- This plate lies on the four arm roots of a quadcopter, clamps them from above, and carries the electronics back to the tail.
- Positions in mm from the frame centre, x right, y forward, mirrored left and right.
- Posts standing on it, M3 screws from below: (32.5, 36), (30, -40), (19, -110.5).
- Arm screws, M3 from below: (30.5, 22.5), (30, -22). Board screws, M3 from below: 30.5 square about (0, 2). Nobody can hold a loose nut above once boards are fitted.
- Small boards: M3 on a 20 square about (0, 2).
- Video transmitter: M2 on a 25.5 square about (0, -77); needs cooling and cable ties.
- The arms need a flat seat underneath.
- Load: 3.2 N m from each arm root, shared with a plate below.
- No carbon or glass dust in the shop. Yearly need: 5,000.

Eight screws need threads that hold themselves, so their holes are 4.2 mm seats for knurled press nuts. That sets the thickness: a 2.5 mm nut shank stays 0.5 mm short of the underside of a 3 mm plate, and the arms still seat flat. The flanges rest on top, so screws pulling from below tighten them into the plate.

Phenolic laminate is routed to outline without carbon or glass dust. The plate is about 70 mm wide over the arm roots, where thrust levers the arms up against its edge. Behind them it narrows to 36.6 mm, with small lobes round the tie holes, and ends in two fingers under the tail posts.

Three vents lie along the tail, two of them under the transmitter. Two 2.2 mm sight holes at (±20, 2) show the joint between front and rear arms. Post holes are 3.2 mm with a lead-in underneath.

The part in CadQuery (millimetres):

```python
"""Main plate."""

import cadquery as cq

M3_CLEAR = 3.2
M2_CLEAR = 2.2
LEAD_IN = 0.3  # on the underside of each post hole, where the screw enters
NUT_SEAT = 4.2
MAIN_T = 3
FRONT_POST = (32.5, 36)
REAR_POST = (30, -40)
TAIL_POST = (19, -110.5)
FRONT_NUT, REAR_NUT = (30.5, 22.5), (30, -22)
STACK_Y = 2
STACK_PITCH = 30.5  # standard flight controller square, M3
MINI_STACK_PITCH = 20  # standard small flight controller square, M3
VIDEO_PITCH = 25.5  # standard video transmitter square in the tail bay, M2
CLAMP_FLANK = [(35, -44.8, 4.5), (35, -20, 14), (23.5, 0, 24), (35.5, 20, 14), (37.5, 41, 4.5)]
MAIN_OUTLINE = [(12, -98, 9), (14.5, -115, 3.5), (23.5, -115, 4.4), (23.5, -108, 4), (18, -102.5, 4), (23.5, -94.5, 4), (18.3, -88, 6),
                (18.3, -66, 6), (23.5, -59.5, 4), (17, -52.5, 4), (22.5, -43, 7), *CLAMP_FLANK, (28, 40.5, 4), (23, 33.5, 5)]
VENT_L, VENT_W, VENT_R = 12.6, 8.4, 2.5
TAIL_VENTS_Y = (-50.5, -64.5, -78.5)
TAIL_BAY_Y = -77
TIE_PITCH, TIE_D = 35.5, 2.5  # holes for ties in the lobes round the bay
CENTRE_HOLE = 10
SIGHT_X, SIGHT_D = 20, 2.2  # over the joint between front and rear arm
SIDES = (1, -1)


def both_sides(*places):
    return [(side * x, y) for x, y in places for side in SIDES]


def square(pitch, y):
    return both_sides((pitch / 2, y + pitch / 2), (pitch / 2, y - pitch / 2))


def flipped(corners):
    return [(-x, y, r) for x, y, r in reversed(corners)]


def whole(half):
    return half + flipped(half)


def rounded(corners):
    """A flat face through corners (x, y, radius)."""
    points = [corner[:2] for corner in corners]
    face = cq.Sketch().polygon([*points, points[0]])
    for x, y, radius in corners:
        face = face.vertices(cq.selectors.NearestToPointSelector((x, y, 0))).fillet(radius).reset()
    return face


CENTRE_POSTS = both_sides(FRONT_POST, REAR_POST)
TAIL_POSTS = both_sides(TAIL_POST)
ARM_NUTS = both_sides(FRONT_NUT, REAR_NUT)
STACK_SCREWS = square(STACK_PITCH, STACK_Y)
SCREW_HOLE = M3_CLEAR, M3_CLEAR + 2 * LEAD_IN, 90  # diameter, diameter of the lead-in, its angle

vents = (
    cq.Workplane("XY")
    .pushPoints([(0, y) for y in TAIL_VENTS_Y])
    .rect(VENT_L, VENT_W)
    .extrude(MAIN_T)
    .edges("|Z")
    .fillet(VENT_R)
)

result = (
    cq.Workplane("XY")
    .placeSketch(rounded(whole(MAIN_OUTLINE)))
    .extrude(MAIN_T)
    .cut(vents)
    .faces(">Z")
    .workplane(origin=(0, 0, 0))
    .pushPoints(square(VIDEO_PITCH, TAIL_BAY_Y))
    .hole(M2_CLEAR)
    .pushPoints(square(TIE_PITCH, TAIL_BAY_Y))
    .hole(TIE_D)
    .pushPoints(square(MINI_STACK_PITCH, STACK_Y))
    .hole(M3_CLEAR)
    .pushPoints([(0, STACK_Y)])
    .hole(CENTRE_HOLE)
    .pushPoints(ARM_NUTS + STACK_SCREWS)
    .hole(NUT_SEAT)
    .pushPoints(both_sides((SIGHT_X, STACK_Y)))
    .hole(SIGHT_D)
    # the post holes start on the underside, where the plane's axes are y and x
    .copyWorkplane(cq.Workplane("YX"))
    .pushPoints([(y, x) for x, y in CENTRE_POSTS + TAIL_POSTS])
    .cskHole(*SCREW_HOLE)
)
```
